Crossbar under the rear of a home exercise bike, 3,000 a year. It spreads the rider's weight to two levelling feet.

Datum: the middle of the bar; y runs across the bike.
- Feet: M8 studs, in rivet nuts with an 11 mm body, in the underside at y = ±210. The underside is 20 mm above the floor.
- Frame: a bracket rests on top, 50 mm above the floor, and turns down 30 mm ahead of the bolt line. M8 carriage bolts, with 8 mm square necks, come up from below at y = ±48.
- A steel sleeve, 16 mm outside, goes in from above round each bolt and is welded flush.
- Both ends are closed by push-in plugs with 17 mm shanks.
- Load: about 1,450 N, shared by the feet.
- Overall width with plugs: under 550 mm.
- Wet floors and sweat.

Floor and bracket leave exactly 30 mm of height, and the bracket's turned-down edge asks for 30 mm ahead of the bolts. So the bar is 60 x 30 x 1.5 tube in S235, laid flat. Each foot pushes up with 725 N, 162 mm outside the bolt: 117 N·m, or about 55 MPa at the bolt holes.

At 476 mm long it runs 28 mm past each foot. The plug's 17 mm shank then stops 5.5 mm short of the rivet nut's body.

The tube is sawn and drilled. The lower bolt holes are broached 8.5 square, so the bolts cannot turn while their nuts are tightened from above. The upper holes are 16.2 for the sleeves, with a 1 mm countersink that takes the weld and lets it be dressed flush under the bracket. Once welded, the bar is painted black, as bare S235 would rust on wet floors and under sweat.

The model, in OpenSCAD:

```openscad
// Rear bar. Here z runs along the bar, as the brief's y does, and y points up: the underside is the -Y wall.

$fn = 96;

MAIN = [60, 30];
TUBE_WALL = 1.5;
TUBE_CORNER = 2.5;
M8_NUT_D = 11;
BAR_LENGTH = 476;
FOOT_Y = 210;
REAR_BOLT_Y = 48;
BOLT_SQUARE = 8.5;
CRUSH_D = 16;
CRUSH_HOLE = CRUSH_D + 0.2;
CRUSH_CHAMFER = 1;  // the chamfer takes the weld

eps = 0.01;

module rounded_rect(size, r) {
    offset(r = r)
        square([size[0] - 2 * r, size[1] - 2 * r], center = true);
}

module bore() {
    linear_extrude(height = BAR_LENGTH + 2 * eps, center = true)
        rounded_rect([MAIN[0] - 2 * TUBE_WALL, MAIN[1] - 2 * TUBE_WALL], TUBE_CORNER - TUBE_WALL);
}

module bar() {
    difference() {
        linear_extrude(height = BAR_LENGTH, center = true)
            rounded_rect(MAIN, TUBE_CORNER);
        bore();
    }
}

// drawn with the wall's outer face at z = 0
module crush_hole() {
    translate([0, 0, -2 * TUBE_WALL])
        cylinder(d = CRUSH_HOLE, h = 2 * TUBE_WALL + eps);
    translate([0, 0, -CRUSH_CHAMFER])
        cylinder(
            r1 = CRUSH_HOLE / 2,
            r2 = CRUSH_HOLE / 2 + CRUSH_CHAMFER + eps,
            h = CRUSH_CHAMFER + eps
        );
}

difference() {
    bar();

    // foot holes and square bolt holes in the -Y wall
    translate([0, -MAIN[1] / 2, 0])
        rotate([90, 0, 0])
            translate([0, 0, -2 * TUBE_WALL])
                linear_extrude(height = 2 * TUBE_WALL + eps)
                    for (side = [-1, 1]) {
                        translate([0, side * FOOT_Y])
                            circle(d = M8_NUT_D);
                        translate([0, side * REAR_BOLT_Y])
                            square(BOLT_SQUARE, center = true);
                    }

    // chamfered crush tube holes in the +Y wall
    for (z = [-REAR_BOLT_Y, REAR_BOLT_Y])
        translate([0, MAIN[1] / 2, z])
            rotate([-90, 0, 0])
                crush_hole();
}
```
